Outer cover of a robotic lawn mower; it sheds rain, hides the works and holds the keypad. 8,000 a year. Datum: ground under the wheel axle, x forward, y left, z up, mm.

- Six supports: (-70, ±114) at z 190; (162, ±180) and (286, ±128) at z 138, these four in recesses 8.8 across.
- Wheels turn beneath it: radius 117 about x 0, z 117, from y ±190 outward.
- A bumper, top at z 118 and radius 272 about (98, 0), slides back 10 under its front edge.
- An inner cover reaches z 176.
- Each wheel's drive, 79 wide about x 0 and up to z 149, comes out across y ±160.
- Two caster stems, at (238, ±175), reach z 154.
- Keypad 2 thick, glued in, face origin at (-50, 0, 213), front raised 13°. Outline corners (47, 0), (41, ±50), (-33, ±94), (-56, 0), with radii 200, 36, 20, 230. Its display hangs through the shell.
- Two M3 rain electrodes, 10 apart, at the tail where water collects.
- Years of sun and rain; glossy white.
- Top no higher than z 270.

This is a large, visible skin with many fittings, so it is one injection moulding. ASA keeps its colour in sunlight better than ABS. The wall is 3.5 mm. The two upright walls behind the wheels are 1.6 mm at the foot, but their draft brings them to about 3.9 mm where they join the fenders. That is thicker than the skin, and on a plain surface a sink line would show in the gloss; a groove 4 to 6 mm wide and 1.2 mm deep, measured upright, runs along each joint on the outside and hides it. It leaves about 2.4 mm of skin beside the wall.

The lower edge steps: z 109 along the sides and tail, and z 119 ahead of x 180, which leaves 1 mm above the sliding bumper. Fenders arch over the wheels and set the top at about z 243.

Six bosses, 8.4 mm at the foot, reach down to the supports; the front four drop into their recesses and locate the shell. Their blind 3.4 mm pilots take 4.2 mm thread-forming screws from below, so none of them opens to the rain.

The keypad lies in a seat 2 mm deep, flush with the surface. A ledge about 4 mm wide carries its rim, and the opening inside passes the display. At the tail a shallow pocket with two 3.2 mm holes holds the electrodes where water gathers.

The part in CadQuery (millimetres):

```python
"""Shell."""

import math
import cadquery as cq

SIDES = (-1, 1)  # right, left
DRAFT, RIB_DRAFT = 1.0, 0.6
PILOT = {2.2: 1.8, 2.9: 2.3, 3.5: 2.8, 4.2: 3.4}  # cored holes for thread-forming screws
SHELL_WALL = 3.5
SHELL_EDGE_Z, SKIRT_EDGE_Z, SKIRT_STEP_X = 109, 119, 180
SKIRT_X, SKIRT_R, DECK_Z = 92, 267, 160
SKIRT_ROLL = [(150, DECK_Z), (SKIRT_R - 30, 159.5), (SKIRT_R - 12, 159), (SKIRT_R - 3, 157), (SKIRT_R - 0.6, 150), (SKIRT_R - 0.4, 138)]  # radius, height
SHOULDER = [(208, 300, 0), (139, 192, 16), (70, 192, 0)]  # the upright wall ahead of each wheel
TAIL_X, TAIL_R, SIDE_Y = 142, 291, 160
RAIL_ROWS = [(-150, 139, 190, -150, 178, 28, 1), (-102, 120, 207, -102, 168, 31, 1), (-54, 100, 220, -54, 160, 31, 1), (-2, 83, 228, -2, 154, 32, 2),
             (54, 74, 229, 55, 151, 35, 2), (114, 75, 224, 118, 145, 35, 3), (175, 73, 215, 184, 130, 33, 3), (228, 64, 205, 245, 106, 31, 4),
             (268, 48, 196, 295, 74, 30, 6), (294, 26, 189, 330, 38, 33, 9), (303, 0, 186.5, 343, 0, 37, 11)]
PANEL_SINK, PANEL_CROWN_R, PANEL_TIP = 2.5, 1600, (312, 16, 183.5)
PANEL_GROOVE = (9, 1)  # round the panel, at the foot of the rail: width, depth
SHOULDER_LEDGE = (2.5, 3.5, 152, 176)  # at the foot of the shoulder: width, height, from x, to x
SPINE_RIBS = [(51, 30, 228.9), (73, 24, 228.0), (95, 19, 226.1)]  # x, half length, height of the crest
FENDER_AT, FENDER_Y, FENDER_FOOT = (0, 0, 107), 226, (150, 202)
FENDER_BAND = [(198, 135.6), (200, 134.8), (232, 132.2)]  # y, radius
FENDER_HOOD = [(96, 109), (128, 109), (146, 113), (156, 130), (170, 135.5), (186, 136.2)]
SADDLE_R = 8
JOINT_GROOVE = (158, 6, 1.2)  # outside, over the top of the wall behind each wheel: y, width, upright depth
AXLE_ARCH = (41, 151, 22)  # half width, height, corner
KEYPAD_AT, KEYPAD_TILT, KEYPAD_T, KEYPAD_BEVEL, KEYPAD_LEDGE = (-50, 0, 213), 13, 2, 16, 4.5
KEYPAD = [(47, 0, 200), (41, 50, 36), (-33, 94, 20), (-56, 0, 230)]
DISH_FLOOR = [(12, 0, 120), (2, 52, 50), (-75, 98, 150), (-170, 103, 0)]
DISH_RIM = [(50, 0, 120), (31, 64, 60), (-60, 100, 150), (-170, 150, 0)]
TAIL_AXIS = 190
TAIL_SLOPE = [(240, -4), (249, -4), (270, -15), (330, -48)]  # radius, depth under the keypad
TAIL_LINES, TAIL_LINE_ARC = (0.37, 0.47, 0.56), 34  # places along the slope, degrees
RAIN_X, RAIN_Y, RAIN_Z = -135, 5, 164
RAIN_POCKET = [(-126, 12, 9), (-146, 12, 0)]
SHELL_SCREWS = [(-70, 114, 190), (162, 180, 138), (286, 128, 138)]  # x, y, foot of the boss

XY, XZ = cq.Plane.named("XY"), cq.Plane.named("XZ")
UP = cq.Vector(0, 0, 1)


def lean(height, draft=DRAFT):
    return height * math.tan(math.radians(draft))


def both_sides(half):
    """A plan that is symmetric about the x axis, from the corners of its left half, front to rear."""
    return half + [(x, -y, *r) for x, y, *r in reversed(half) if y]


def pairs(places):
    """Each place (x, y, ...) on the right and on the left."""
    return [(x, side * y, *rest) for x, y, *rest in places for side in SIDES]


def legs(corners):
    """For each corner (x, y, ...): its point, the way in, the way out and the angle between them."""
    points = [cq.Vector(c[0], c[1]) for c in corners]
    ways = [(b - a).normalized() for a, b in zip(points[-1:] + points, points + points[:1])]
    return [(p, a, b, math.atan2(a.cross(b).z, a.dot(b))) for p, a, b in zip(points, ways, ways[1:])]


def inward(corners, inset):
    """The corners (x, y, radius) of an outline that lies inset inside this one."""
    hand, moved = math.copysign(1, sum(bend for *_, bend in legs(corners))), []
    for (p, a, b, bend), (_, _, *r) in zip(legs(corners), corners):
        p = p + cq.Vector(-a.y - b.y, a.x + b.x) * (hand * inset / (1 + a.dot(b)))
        moved.append((p.x, p.y, max(r[0] - inset * hand * math.copysign(1, bend), 0.3) if any(r) else 0))
    return moved


def outline(corners, inset=0.0, plane=XY):
    """A closed wire through corners (x, y, radius), moved inward by inset."""
    corners, turns = inward(corners, inset), []
    for (p, a, b, bend), (_, _, r) in zip(legs(corners), corners):
        back = r * math.tan(abs(bend) / 2)
        turns.append((p - a * back, p + (b - a).normalized() * (r / math.cos(bend / 2) - r), p + b * back) if r else (p,))
    edges = []
    for turn, following in zip(turns, turns[1:] + turns[:1]):
        edges += [cq.Edge.makeThreePointArc(*turn)] if len(turn) == 3 else []
        edges.append(cq.Edge.makeLine(turn[-1], following[0]))
    return cq.Wire.assembleEdges(edges).moved(cq.Location(plane))


def oblong(length, width, radius=0.0, x=0.0, y=0.0):
    return [(x + a * length / 2, y + b * width / 2, radius) for a, b in ((1, 1), (-1, 1), (-1, -1), (1, -1))]


def raised(plane, height):
    """The plane, moved along its normal."""
    return cq.Plane(plane.toWorldCoords((0, 0, height)), plane.xDir, plane.zDir)


def prism(corners, z0, z1, draft=DRAFT, inset=0.0, plane=XY):
    """The outline at z0, carried to z1 and narrowing on the way by the draft."""
    return cq.Solid.makeLoft([outline(corners, inset, raised(plane, z0)), outline(corners, inset + lean(abs(z1 - z0), draft), raised(plane, z1))], True)


def turned(profile, plane, axis, arc=360):
    """A profile drawn in the plane, turned about an axis through the plane's origin."""
    face = cq.Face.makeFromWires(profile.moved(cq.Location(plane)))
    return cq.Solid.revolve(face, arc, plane.origin, plane.origin + axis)


def halfway(rows):
    """The rows, with one more on the curve between each two."""
    ends = [[2 * a - b for a, b in zip(*rows[:2])], *rows, [2 * b - a for a, b in zip(*rows[-2:])]]
    return [row for four in zip(ends, ends[1:], ends[2:], ends[3:]) for row in (four[1], [(9 * (b + c) - a - d) / 16 for a, b, c, d in zip(*four)])] + [rows[-1]]


def flowing(controls, inset=0.0, steps=16):
    """Points of the Bezier curve of these controls, moved to its right by inset."""
    def at(t, row):
        while len(row) > 1:
            row = [a + (b - a) * t for a, b in zip(row, row[1:])]
        return row[0]
    controls = [cq.Vector(*c) for c in controls]
    ways = [b - a for a, b in zip(controls, controls[1:])]
    return [at(k / steps, controls) + at(k / steps, ways).normalized().cross(cq.Vector(0, 0, inset)) for k in range(steps + 1)]


def closed(curve, *corners):
    """A wire: a spline through the curve's points, then straight lines round the corners."""
    path = [curve[-1], *(cq.Vector(*c) for c in corners), curve[0]]
    spline = cq.Edge.makeSpline(curve, parameters=[float(k) for k in range(len(curve))])
    return cq.Wire.assembleEdges([spline, *(cq.Edge.makeLine(a, b) for a, b in zip(path, path[1:]))])


KEYPAD_PLANE = cq.Workplane("XY", origin=KEYPAD_AT).transformed(rotate=(0, -KEYPAD_TILT, 0)).plane
TAIL_PLANE = cq.Plane(KEYPAD_PLANE.toWorldCoords((TAIL_AXIS, 0, 0)), KEYPAD_PLANE.xDir, KEYPAD_PLANE.zDir)
BELOW = 90  # the shell's bodies run on down to here, and are cut off at its edge


def rail(wall):
    """The horseshoe round the spine: step, rail, shoulder and flank in one loft."""
    sections = []
    for x, y, top, foot_x, foot_y, width, fall in halfway(RAIL_ROWS + [(x, -y, z, fx, -fy, *rest) for x, y, z, fx, fy, *rest in RAIL_ROWS[-2::-1]]):
        out = cq.Vector(foot_x - x, foot_y - y)
        span, edge = out.Length, top - fall
        flare = min(14, SKIRT_R - 9 - math.hypot(foot_x - SKIRT_X, foot_y) * (foot_x > SKIRT_X))  # the hollow at the foot shortens toward the prow
        crest = [(0, top), (0.9 * width, edge + 0.1 * fall), (width, edge), (width, edge), (0.4 * width + 0.6 * span, edge - 0.1 * (edge - DECK_Z)),
                 (span + 2, DECK_Z + 0.45 * (edge - DECK_Z)), (span + 1, DECK_Z + 1), (span - 1, DECK_Z), (span + flare, DECK_Z - 16 + 0.8 * flare)]
        curve = flowing(crest, wall)
        section = closed(curve, (curve[-1].x, BELOW - wall), (-9, BELOW - wall), (-9, curve[0].y - 6))
        sections.append(section.moved(cq.Location(cq.Plane(cq.Vector(x, y, 0), out, out.cross(UP)))))
    return cq.Solid.makeLoft(sections)


def centre_panel(wall):
    """The crowned panel that lies sunk inside the rail."""
    sections = []
    for x, y, top, *_ in RAIL_ROWS[:-2] + [PANEL_TIP]:
        half, crown = y + 10, top - PANEL_SINK - wall + y * y / (2 * PANEL_CROWN_R)
        arc = [cq.Vector(s * half, crown - (s * half) ** 2 / (2 * PANEL_CROWN_R)) for s in (-1, -0.5, 0, 0.5, 1)]
        section = closed(arc, (half, BELOW - wall - 2), (-half, BELOW - wall - 2))
        sections.append(section.moved(cq.Location(cq.Plane.named("YZ", (x - 2, 0, 0)))))
    return cq.Solid.makeLoft(sections)


def panel_field():
    """The part of the centre panel that lies inside its groove."""
    edge = [cq.Vector(x, y) for x, y, *_ in RAIL_ROWS[1:]]
    edge += [cq.Vector(p.x, -p.y) for p in edge[-2::-1]]
    normals = [(b - a).normalized().cross(UP) for a, b in zip(edge[:1] + edge, edge[1:] + edge[-1:])]
    rings = [closed([p + n * (PANEL_GROOVE[0] + lean(z - 210, 2)) + UP * z for p, n in zip(edge, normals)]) for z in (DECK_Z + 15, 240)]
    return cq.Workplane(obj=centre_panel(0)).intersect(cq.Solid.makeLoft(rings, True))


def shoulder_ledge():
    """A narrow ledge along the foot of the upright wall ahead of the left wheel."""
    (width, high, x0, x1), (outer, inner) = SHOULDER_LEDGE, (cq.Vector(x, y) for x, y, _ in SHOULDER[:2])
    a, b = (inner + (outer - inner) * ((x - inner.x) / (outer.x - inner.x)) for x in (x0, x1))
    return prism(oblong((b - a).Length, 2 * width, 1.5), SHELL_EDGE_Z - 2, SHELL_EDGE_Z + high, 3, plane=cq.Plane((a + b) * 0.5, b - a, UP))


def deck(wall):
    """The round skirt with its rolled edge and flat deck, ending in a shoulder ahead of each wheel."""
    curve = flowing(SKIRT_ROLL, wall)
    profile = closed(curve, (SKIRT_R - wall + lean(SKIRT_EDGE_Z - BELOW), BELOW - 4 - wall), (0, BELOW - 4 - wall), (0, curve[0].y))
    dome = turned(profile, XZ, UP).rotate(cq.Vector(0, 0, 0), UP, 180).translate(cq.Vector(SKIRT_X, 0, 0))
    plan = prism(both_sides([(400, 300, 0), *SHOULDER]), BELOW - 10, DECK_Z + 10, inset=wall - lean(SHELL_EDGE_Z - BELOW + 10))
    return cq.Workplane(obj=dome).intersect(plan)


def fender(wall):
    """The left fender as a full ring: the hollow that runs into the flank, crest, crease and outer band."""
    curve = flowing([*FENDER_HOOD, FENDER_BAND[0]], wall)
    band = [(y + wall, r - wall) for y, r in FENDER_BAND[1 + bool(wall):]]
    profile = closed(curve, *band, (band[-1][0], 0), (curve[0].x, 0))
    across = cq.Vector(0, 1, 0)
    return turned(profile, cq.Plane(cq.Vector(*FENDER_AT), across, cq.Vector(-1, 0, 0)), across)


def shell_plan(wall):
    """The shell seen from above: the tail's arc and, outside, the fenders' edges."""
    turn = math.asin((SIDE_Y - 12) / TAIL_R)
    apex = TAIL_X - TAIL_R / math.cos(turn)
    side = SIDE_Y + 1 + wall
    corner = apex + side * math.tan(turn)
    sides = [(400, side, 0)] if wall else [(400, FENDER_FOOT[1], 0), (*FENDER_FOOT, 0), (80, FENDER_Y, 200), (corner + 4, FENDER_Y, 10)]
    return prism(both_sides(sides + [(corner, side, 0), (apex, 0, TAIL_R)]), BELOW - 10, 260, inset=wall - lean(SHELL_EDGE_Z - BELOW + 10))


def round_tail(profile, arc=360):
    """A profile (radius, depth) turned about the normal of the keypad, evenly to both sides of the tail."""
    origin, axis = TAIL_PLANE.origin, TAIL_PLANE.zDir
    return turned(profile, cq.Plane(origin, TAIL_PLANE.xDir, TAIL_PLANE.yDir * -1), axis, arc).rotate(origin, origin + axis, 180 - arc / 2)


def dish(wall):
    """The scoop between the two shoulders; its floor is the tail's slope and the keypad's pad."""
    floor = cq.Plane(cq.Vector(0, 0, 207 - 0.75 * wall), cq.Vector(1, 0, 0.42), cq.Vector(-0.42, 0, 1))
    rim = cq.Plane(cq.Vector(0, 0, 232 - 0.75 * wall), cq.Vector(1, 0, 0.08), cq.Vector(-0.08, 0, 1))
    scoop = cq.Solid.makeLoft([outline(both_sides(DISH_FLOOR), -0.75 * wall, floor), outline(both_sides(DISH_RIM), -0.75 * wall, rim)], True)
    slope = flowing(TAIL_SLOPE, wall)
    tail = round_tail(closed(slope, (slope[-1].x, -120), (0, -120), (0, slope[0].y)))
    pad = [outline(both_sides(KEYPAD), -10 + 0.35 * wall, raised(KEYPAD_PLANE, -6 - wall)),
           outline(both_sides(KEYPAD), -3 + 0.1 * wall, raised(KEYPAD_PLANE, -1.2 * wall))]
    return cq.Workplane(obj=scoop).cut(tail).cut(cq.Solid.makeLoft(pad, True))


def outboard(y, draft, side=1):
    """All that lies outboard of one face of the wall behind a wheel."""
    foot, top = y - lean(SHELL_EDGE_Z - 60, draft), y + lean(260 - SHELL_EDGE_Z, draft)
    corners = [(side * foot, 60), (side * 300, 60), (side * 300, 260), (side * top, 260)]
    return cq.Workplane("YZ", origin=(-200, 0, 0)).polyline(corners).close().extrude(400)


def rain_pocket(wall):
    return prism(both_sides(RAIN_POCKET), RAIN_Z - wall, RAIN_Z + 20, -6, -wall)


def spine_rib(x, half, crest):
    """A low rib across the spine, with round ends."""
    profile = outline([(0, -half), (3.4, -half, 3.2), (3.4, half, 3.2), (0, half)])
    return turned(profile, cq.Plane(cq.Vector(x, 0, crest - 3.4), cq.Vector(0, 0, -1), cq.Vector(1, 0, 0)), cq.Vector(0, 1, 0))


def tail_line(place):
    """A fine bead that follows the tail's slope."""
    before, at, after = flowing(TAIL_SLOPE, 0, 100)[round(100 * place) - 1:][:3]
    return round_tail(outline([(-2.2, -1), (2.2, -1), (0.6, 0.5), (-0.6, 0.5)], plane=cq.Plane(at, after - before, UP)), TAIL_LINE_ARC)


def saddle(wall):
    """Rail and fenders, blended where they meet."""
    flank, hood = rail(wall), fender(wall)

    def on_both(p):
        return max(flank.distance(cq.Vertex.makeVertex(p.x, p.y, p.z)), hood.distance(cq.Vertex.makeVertex(p.x, abs(p.y), p.z))) < 0.01

    def is_seam(e):
        return e.geomType() == "BSPLINE" and e.Length() > 100 and e.positionAt(0.5).z > 150 and all(on_both(e.positionAt(t)) for t in (0.2, 0.5, 0.8))

    hoods = cq.Workplane(obj=hood).mirror("XZ", union=True)
    return cq.Workplane(obj=flank).union(hoods).edges().filter(is_seam).fillet(SADDLE_R + wall)


def joint_grooves():
    """They hide the sink line over the wall behind each wheel; the skin slopes there, so they lie a little inboard of the wall."""
    y, width, depth = JOINT_GROOVE
    grooves = [prism(oblong(240, width, 0, 5, s * y), 245, DECK_Z - 2, RIB_DRAFT) for s in SIDES]
    return cq.Workplane().newObject(grooves).cut(saddle(0).translate((0, 0, -depth)))


def shell_outside():
    body = (
        saddle(0)
        .union(centre_panel(PANEL_GROOVE[1]))
        .union(panel_field())
        .intersect(shell_plan(0))
        .cut(dish(0))
        .cut(joint_grooves())  # before the deck, which closes their front ends
        .union(deck(0))
        .union(cq.Workplane(obj=shoulder_ledge()).mirror("XZ", union=True))
        .union(cq.Workplane().newObject([spine_rib(*row) for row in SPINE_RIBS] + [tail_line(place) for place in TAIL_LINES]))
    )
    seat = prism(both_sides(KEYPAD), -KEYPAD_T, 0.6, -KEYPAD_BEVEL, lean(KEYPAD_T, KEYPAD_BEVEL) - 0.2, KEYPAD_PLANE)
    opening = cq.Solid.extrudeLinear(cq.Face.makeFromWires(outline(both_sides(KEYPAD), KEYPAD_LEDGE, raised(KEYPAD_PLANE, -1))), cq.Vector(0, 0, -9))
    drains = cq.Workplane("XY", origin=(RAIN_X, 0, RAIN_Z + 1)).pushPoints([(0, s * RAIN_Y) for s in SIDES]).circle(3.2 / 2).extrude(-5)
    return body.cut(seat).cut(rain_pocket(0)).cut(opening).cut(drains)


def screw_boss(x, y, foot):
    """A round boss, widening upward, with its cored hole."""
    at = cq.Vector(x, y, foot)
    boss = cq.Solid.makeCone(8.4 / 2, 8.4 / 2 + lean(34, RIB_DRAFT), 34, at, UP)
    return cq.Workplane(obj=boss).cut(cq.Solid.makeCylinder(PILOT[4.2] / 2, 23 if x < 0 else 18, at, UP))


def shell_inside():
    """The room under the shell and the two wheel wells; a tapered wall stands between them."""
    arch, flanks = fender(SHELL_WALL), saddle(SHELL_WALL)
    notch = [(-AXLE_ARCH[0] - 1.2, BELOW), (AXLE_ARCH[0] + 1.2, BELOW), AXLE_ARCH, (-AXLE_ARCH[0], *AXLE_ARCH[1:])]
    wells = (
        cq.Workplane(obj=arch)
        .union(flanks.intersect(cq.Solid.makeBox(104, 40, 110, cq.Vector(-104, 150, 150))))
        .intersect(outboard(SIDE_Y, 0.55))
        .mirror("XZ", union=True)
    )
    room = (
        flanks
        .union(centre_panel(SHELL_WALL))
        .intersect(shell_plan(SHELL_WALL))
        .cut(dish(SHELL_WALL))
        .cut(rain_pocket(SHELL_WALL))
    )
    for s in SIDES:
        room = room.cut(outboard(SIDE_Y - 1.6, -0.55, s))
    return (
        room
        .union(deck(SHELL_WALL).cut(cq.Solid.makeBox(104, 600, 300, cq.Vector(0, -300, 0))))
        .union(wells)
        .union(prism(notch, -SIDE_Y - 5, SIDE_Y + 5, 0, plane=XZ))
        .cut(cq.Workplane().newObject([screw_boss(*place).val() for place in pairs(SHELL_SCREWS)]))
    )


def under_shell():
    """All that lies under the shell's stepped edge."""
    edge = [(500, SKIRT_EDGE_Z), (SKIRT_STEP_X, SKIRT_EDGE_Z), (SKIRT_STEP_X - 0.5, SHELL_EDGE_Z), (-300, SHELL_EDGE_Z)]
    return cq.Workplane("XZ", origin=(0, 400, 0)).polyline([(-300, -60), (500, -60), *edge]).close().extrude(800)


result = shell_outside().cut(under_shell()).cut(shell_inside())
```
